- One side plate of a blower housing, with the air inlet. 600 a year.
- Datum: wheel axis; x to the rear, y up; depth inward from the plate's outer face.
- The wheel's end is 30 deep; its ring has a 103 inner radius.
- The curved wall starts 2 deep and is joined to this plate along its inner face: rear x 222.8; arcs R210 about (12.8, -8.2), R180 about (9.2, 21.8), R157 about (-13.8, 17.2); then a tongue and a front outlet wall at x -64.8. Open below y -177.
- A bearing stand lies on the outside below y -33, x ±159, with an opening below y -64 that reaches 130 from the axis. M8 at (±47, -139).
- Motor mount: M8 pivot at (156, 122).
- Outlet band: 4 mm fixing at (189, -169.5).
- Under 100 N at each bolt. Nuts can't be reached once the housing is closed.
- Damp outdoor air.

Air has to turn into the wheel without breaking away from the plate, so the inlet is a bell with a 24 mm radius, narrowing to the wheel ring's own 103 mm. It reaches 25 mm deep and leaves 5 mm to the wheel.

I draw the plate from a laser-cut blank of 1.2 mm galvanised sheet, then trim and pierce it. The rim turns inward 16 mm, with a 4 mm inside radius, and fits within the curved wall for spot welding.

Round the tongue's hollow corner that rim would be stretched and would tear. A 38 mm relief at (-78, -141) removes it there, and the bearing stand's plate covers the gap.

Three 10.5 mm holes locate M8 weld nuts, so the stand and motor mount bolt on from outside. The band's rivet gets 4.2 mm. The plate also has fourteen spare holes of 5, 7 and 10 mm.

The model, in FreeCAD:

```python
"""Far scroll side."""

import math

import FreeCAD as App
import Part
from FreeCAD import Vector

SKIN = 1.2
RIVET_HOLE = 4.2
WELD_NUT = (10.5, 14, 5.6)
DROP = 177
BACK, THROAT = 224, -66  # walls of the outlet
SCROLL = [(BACK, -DROP), (BACK, 203), (-172, 203), (-172, -84), (THROAT, -133), (THROAT, -DROP)]
SCROLL_R = [210, 180, 157, 12]
SEAM, SEAM_R = 16, 4  # spot-welded flange of the sides
TONGUE, TONGUE_RELIEF = (THROAT - SCROLL_R[-1], -141), 38  # that flange is notched at the tongue's hollow corner, behind the stands
INLET_R, BELL_R, BELL_DEPTH = 103, 24, 25
SPARE_HOLES = {5: [(37, 187), (204, -87)], 10: [(137, 140), (176, 93), (204, -139)],
               7: [(-47, 167), (47, 167), (-47, 139), (47, 139), (0, 181), (0, 145), (181, 0), (145, 0), (136, 50)]}
BAND_RIVET = (189, -169.5)
STAND_BOLTS = [(-47, -139), (47, -139)]
PIVOT = (156, 122)


def pierce(body, places, d):
    """Holes through the sheet at these places of the body."""
    return body.cut([Part.makeCylinder(d / 2, 16, Vector(x, y, -8)) for x, y in places])


def side_form(inset, depth):
    """What lies behind a scroll side's outer face (inset 0) or its inner face."""
    foot = (BACK, -DROP - SEAM)
    outline = [foot, *SCROLL[1:-1], (THROAT, -DROP - SEAM)]
    corners = [Vector(x, y, -inset) for x, y in outline]
    edges = []
    start = corners[0]
    for before, point, after, r in zip(corners, corners[1:], corners[2:], SCROLL_R):
        if point.x != THROAT:
            r += SKIN
        u = (before - point).normalize()
        v = (after - point).normalize()
        half = u.getAngle(v) / 2
        tangent = r / math.tan(half)
        middle = point + (u + v).normalize() * (r / math.sin(half) - r)
        end = point + v * tangent
        edges.append(Part.LineSegment(start, point + u * tangent).toShape())
        edges.append(Part.Arc(point + u * tangent, middle, end).toShape())
        start = end
    edges.append(Part.LineSegment(start, corners[-1]).toShape())
    edges.append(Part.LineSegment(corners[-1], corners[0]).toShape())

    face = Part.Face(Part.Wire(edges)).makeOffset2D(-SKIN - inset)
    form = face.extrude(Vector(0, 0, inset - depth))
    rim = [e for e in form.Edges if abs(e.CenterOfMass.z + inset) < 1e-4]
    form = form.makeFillet(SEAM_R + SKIN - inset, rim)

    form = form.cut(Part.makeCylinder(INLET_R + inset, depth, Vector(0, 0, -depth)))
    inlet = [e for e in form.Edges if (e.CenterOfMass - Vector(0, 0, -inset)).Length < 1e-3]
    return form.makeFillet(BELL_R - inset, inlet)


def side_holes():
    return [*SPARE_HOLES.items(), (WELD_NUT[0], [*STAND_BOLTS, PIVOT]), (RIVET_HOLE, [BAND_RIVET])]


def make_near_scroll_side():
    below_seam = Part.makeBox(
        3 * BACK, 3 * BACK, BELL_DEPTH, Vector(-1.5 * BACK, -1.5 * BACK, -SEAM - BELL_DEPTH)
    ).cut(Part.makeCylinder(INLET_R + BELL_R, BELL_DEPTH, Vector(0, 0, -SEAM - BELL_DEPTH)))
    below_outlet = Part.makeBox(
        3 * BACK, BACK, 3 * BACK, Vector(-1.5 * BACK, -DROP - BACK, -1.5 * BACK)
    )
    relief = Part.makeCylinder(TONGUE_RELIEF / 2, 4 * BELL_DEPTH, Vector(*TONGUE, -2 * BELL_DEPTH))

    side = (
        side_form(0, BELL_DEPTH)
        .cut(side_form(SKIN, BELL_DEPTH))
        .cut(below_seam)
        .cut(below_outlet)
        .cut(relief)
    )
    for d, spots in side_holes():
        side = pierce(side, spots, d)
    return side.removeSplitter()


result = make_near_scroll_side().mirror(Vector(0, 0, 0), Vector(0, 0, 1))
Part.show(result)
```
